A frame that holds a 400 kg pane spins by hand on a fixed, level spindle, and needs a hub. Measure forward from the spindle's shoulder. Two taper roller bearings, 40 x 68 x 19, sit at 0 to 19 and 27 to 46 mm, with a 52 mm locknut in front. The frame's mounting plate has its rear face at 69.5 mm, with four M10 threads 48 mm across and 28 mm up or down from the axis, and two 8 mm dowels 57 mm to each side. Pane and frame tip the hub with about 0.8 kN m. It works outdoors, and 100 are needed a year. A fixed arm passes 47 mm above the axis as far as 45 mm forward; from there to the plate, a fixed boss stands 68.5 mm from the axis.

The bearings must resist tipping, so their outer rings sit back to back against a rib in the hub. The rib is 8 mm wide with a 62 mm bore. Both seats are bored to 67.97 mm for a press fit, and the front one runs on to the end at the same size, which leaves room for the locknut.

The body is 82 mm across. That leaves 7 mm of wall round the bearings and 6 mm of air under the fixed arm. The flange is 132 mm across and 12 mm thick. Its edge, at 66 mm, clears the fixed boss by 2.5 mm, and the screw heads fit between it and the body.

I turn it from hollow C45 bar, since every main surface is round. The flange has four 11 mm holes for the screws. Two reamed holes hold dowels. The hub turns freely, so hardly any turning load passes through them, but they take the weight of pane and frame if the joint slips, so the screws need only clamp. Outside, it is powder-coated.

The model, in build123d:

```python
"""Spin hub, standing on its rear end: Z runs forward from the spindle's shoulder, X to the left and Y up."""

import math
from build123d import *

FRONT = (1, 0, 0)
LEFT = (0, 1, 0)
UP = (0, 0, 1)
DOWN = (0, 0, -1)
SIDES = (-1, 1)  # right, left
ON_BASE = (Align.CENTER, Align.CENTER, Align.MIN)
G18, G14 = 9.73, 13.16  # major diameters of the pipe threads G1/8 and G1/4 (ISO 228)
CLEAR = {3: 3.4, 4: 4.5, 5: 5.5, 6: 6.6, 8: 9, 10: 11}
TAP_DRILL = {3: 2.5, 4: 3.3, 5: 4.2, 6: 5, 8: 6.8, 10: 8.5, 16: 14, 20: 18.5, 24: 22, G18: 8.8, G14: 11.8}


def tan(angle):
    return math.tan(math.radians(angle))


def hole(at, along, d, depth, kind="drilled", drilled=0):
    """A drilled, tapped, reamed or bored hole. A blind one is drilled on to the depth `drilled`, and ends in the drill's point."""
    return {"at": at, "along": along, "d": d, "depth": depth, "kind": kind, "drilled": drilled}


def at(x, y, z, axis=UP, across=None):
    """A place whose Z lies along axis, and its X along across."""
    return Location(Plane((x, y, z), x_dir=across or (FRONT if abs(tuple(axis)[0]) < 0.5 else LEFT), z_dir=axis))


SLEEVE = (70, 70, 4.5)
BEAM = (60, 60, 4.5)
TAPER_PRESS = 0.03
HEAVY_T = 12
SEAT_FACE_U = 84
TAPER_BEARING = (40, 68, 19)
BEARING_GAP = 8
COLLAR = (52, 26)
SPINDLE_SHOULDER = HEAVY_T + COLLAR[1]
HUB_U, HUB_D, HUB_BORE, HUB_FLANGE = SEAT_FACE_U + SPINDLE_SHOULDER, 82, 62, (132, 12)
HUB_BOLTS, HUB_DOWELS, HUB_DOWEL = [(a * 48, b * 28) for a in SIDES for b in SIDES], [(s * 57, 0) for s in SIDES], (8, 20)
BEAM_U = 238
SLEEVE_SHIFT = (SLEEVE[0] - BEAM[0]) / 2 - SLEEVE[2]  # the frame's beam lies against the back wall of the sleeve round it, which carries the mounting plate
INDEX_U = BEAM_U + SLEEVE_SHIFT - SLEEVE[0] / 2 - HEAVY_T
HUB_LENGTH = INDEX_U - HUB_U


def stepped(steps, chamfer=0.8):
    """Outside of a stepped shaft from (diameter, end) pairs, with every outer corner chamfered."""
    points, start = [], 0
    for k, (d, end) in enumerate(steps):
        first, last = k == 0 or steps[k - 1][0] < d - 2 * chamfer, k == len(steps) - 1 or steps[k + 1][0] < d - 2 * chamfer
        points += [(d - 2 * chamfer, start), (d, start + chamfer)] if first else [(d, start)]
        points += [(d, end - chamfer), (d - 2 * chamfer, end)] if last else [(d, end)]
        start = end
    return points


def bored(steps, chamfer=0.5):
    """Inside of a stepped bore from (diameter, end) pairs, with a lead-in at each mouth."""
    points = [p for (d, end), start in zip(steps, [0] + [end for _, end in steps]) for p in ((d, start), (d, end))]
    (first, _), (last, length) = steps[0], steps[-1]
    return [(first + 2 * chamfer, 0), (first, chamfer), *points[1:-1], (last, length - chamfer), (last + 2 * chamfer, length)]


TAPER_SEAT = TAPER_BEARING[1] - TAPER_PRESS
SPIN_HUB = stepped([(HUB_D, HUB_LENGTH - HUB_FLANGE[1]), (HUB_FLANGE[0], HUB_LENGTH)]), bored([
    (TAPER_SEAT, TAPER_BEARING[2]), (HUB_BORE, TAPER_BEARING[2] + BEARING_GAP), (TAPER_SEAT, HUB_LENGTH)], 1)
SPIN_HUB_HOLES = [*[hole((*p, HUB_LENGTH), DOWN, CLEAR[10], HUB_FLANGE[1]) for p in HUB_BOLTS], *[hole((*p, HUB_LENGTH), DOWN, HUB_DOWEL[0] - 0.03, HUB_FLANGE[1], "reamed") for p in HUB_DOWELS]]
RELIEF = 3  # width of the groove at a thread's end


def drill(holes):
    """Cuts the holes in the part that is being built."""
    for h in holes:
        with Locations(at(*h["at"], h["along"])):
            Cylinder(h["d"] / 2, h["depth"], align=ON_BASE, mode=Mode.SUBTRACT)
            if h["drilled"]:
                core = (TAP_DRILL[h["d"]] if h["kind"] == "tapped" else h["d"]) / 2
                Cylinder(core, h["drilled"], align=ON_BASE, mode=Mode.SUBTRACT)
                with Locations((0, 0, h["drilled"])):
                    Cone(core, 0, core / tan(59), align=ON_BASE, mode=Mode.SUBTRACT)


def half_section(points):
    """The sketch to revolve, from (diameter, z) points."""
    with BuildSketch(Plane.XZ, mode=Mode.PRIVATE) as section:
        with BuildLine():
            Polyline([(d / 2, z) for d, z in points], close=True)
        make_face()
    return section.sketch


shape = SPIN_HUB
holes = SPIN_HUB_HOLES
reliefs = ()

outside, inside = shape
with BuildPart() as part:
    revolve(half_section(outside + (inside[::-1] or [(0, outside[-1][1]), (0, 0)])), Axis.Z)
    for d, z in reliefs:
        revolve(half_section([(d, z), (2 * d, z), (2 * d, z + RELIEF), (d, z + RELIEF)]), Axis.Z, mode=Mode.SUBTRACT)
    drill(holes)

result = part.part
```
